Something on the back of each robot door must catch the lock's bolt; we need 4,000 a year.

Datum: the centre of the bolt where it leaves its case, with x against the way the bolt projects, y toward the door and z up. The bolt is 10 mm square, projects 10 mm and withdraws 9. Its door side is bevelled, so that a closing door can push it back.

The door offers two bosses for 4.2 mm tapping screws, 8.4 mm across, which end at y 45, at x −3 and −21, z −13.5. Between door and lock is a wall at y 21 to 24 with a slot from x −26.5 to −1.5, 7 mm high and centred at z −0.5. The door's hinge axis is at x 273, y 37.

A guest may tug the locked door with 100 N at its edge, which is 122 N at the bolt. Hands reach past this part whenever the door is open.

The part has to reach through a 7 mm slot, so it is a flat tongue on a bent foot, cut from 2 mm sheet. Stainless 304 suits it, because the bolt would soon rub through a plated edge.

The tongue is 16 mm wide and runs 14.5 mm past the bolt's centre. A notch 13 mm long and 7.5 mm deep takes the bolt with 1.5 mm to spare all round and 6 mm of overlap. Withdrawn, the bolt clears the tongue by 3 mm.

Beside the notch 8.5 mm of metal remains. The tug of 122 N acts 8.25 mm off its middle and gives about 49 MPa. The foot is 32 mm wide, less two 5 mm holes, and bends at 122 × 13 / 14.7 = 108 MPa.

The tip's corners have a 5 mm radius and the edges are tumbled round, for the hands. Left square, the foot's four corners and the two at the notch's mouth could scratch a hand. So the foot's corners have a 3 mm radius and the notch's 1 mm, which leaves the bolt 5 mm of straight edge to bear on.

CAD program (CadQuery, mm):

```python
"""Strike. The brief's datum lies at (-108, 136, 6.5) here; the bolt points to -x, and z is up."""

import cadquery as cq


def pair(x, y, about=(0, 0)):
    return [(about[0] + i * x, about[1] + y) for i in (1, -1)]


SHEET_T = 2
TAB_H = 21
TAB_HOLE = 14
LATCH_AT = (-108, 136)
BOLT = 10
BOLT_OUT = 10
BOLT_PLAY = 1.5
STRIKE_X, STRIKE_Y, STRIKE_TOP, STRIKE_W = -120, 181, 7, 16
STRIKE_SCREWS = pair(9, STRIKE_TOP - TAB_HOLE, (STRIKE_X, 0))


def flange(corner, width, height, root, t=SHEET_T):
    """A bend of radius one thickness, with its leg; corner is the middle of its outer edge."""
    return (
        cq.Workplane("YZ", origin=corner)
        .moveTo(-root, 0)
        .lineTo(-2 * t, 0)
        .tangentArcPoint((0, -2 * t), relative=False)
        .lineTo(0, -height)
        .lineTo(-t, -height)
        .lineTo(-t, -2 * t)
        .tangentArcPoint((-2 * t, -t), relative=False)
        .lineTo(-root, -t)
        .close()
        .extrude(width / 2, both=True)
    )


tip, root = LATCH_AT[1] - BOLT / 2 - BOLT_PLAY - 8, STRIKE_Y - 3 * SHEET_T

foot = (
    flange((STRIKE_X, STRIKE_Y, STRIKE_TOP), 2 * STRIKE_W, TAB_H, root=12)
    .edges("(|Z and <Y) or (|Y and <Z)")
    .fillet(3)  # the foot's corners, for the hands
)

notch = (
    cq.Workplane("XY", origin=(*LATCH_AT, STRIKE_TOP))
    .rect(2 * BOLT_OUT + 2 * BOLT_PLAY, BOLT + 2 * BOLT_PLAY)
    .extrude(-SHEET_T)
    .edges("|Z")
    .fillet(1)
)

tongue = (
    cq.Workplane("XY", origin=(STRIKE_X, (tip + root) / 2, STRIKE_TOP))
    .rect(STRIKE_W, root - tip)
    .extrude(-SHEET_T)
    .edges("|Z and <Y")
    .fillet(5)
    .cut(notch)
)
latch = cq.Vector(*LATCH_AT, STRIKE_TOP - SHEET_T / 2)
tongue = (
    tongue.edges("|Z")
    .sort(lambda e: (e.Center() - latch).Length)[:2]
    .fillet(1)  # the notch's mouth
)

screws = (
    cq.Workplane("XZ", origin=(0, STRIKE_Y, 0))
    .pushPoints(STRIKE_SCREWS)
    .circle(5 / 2)
    .extrude(SHEET_T)
)

result = foot.union(tongue).cut(screws)
```
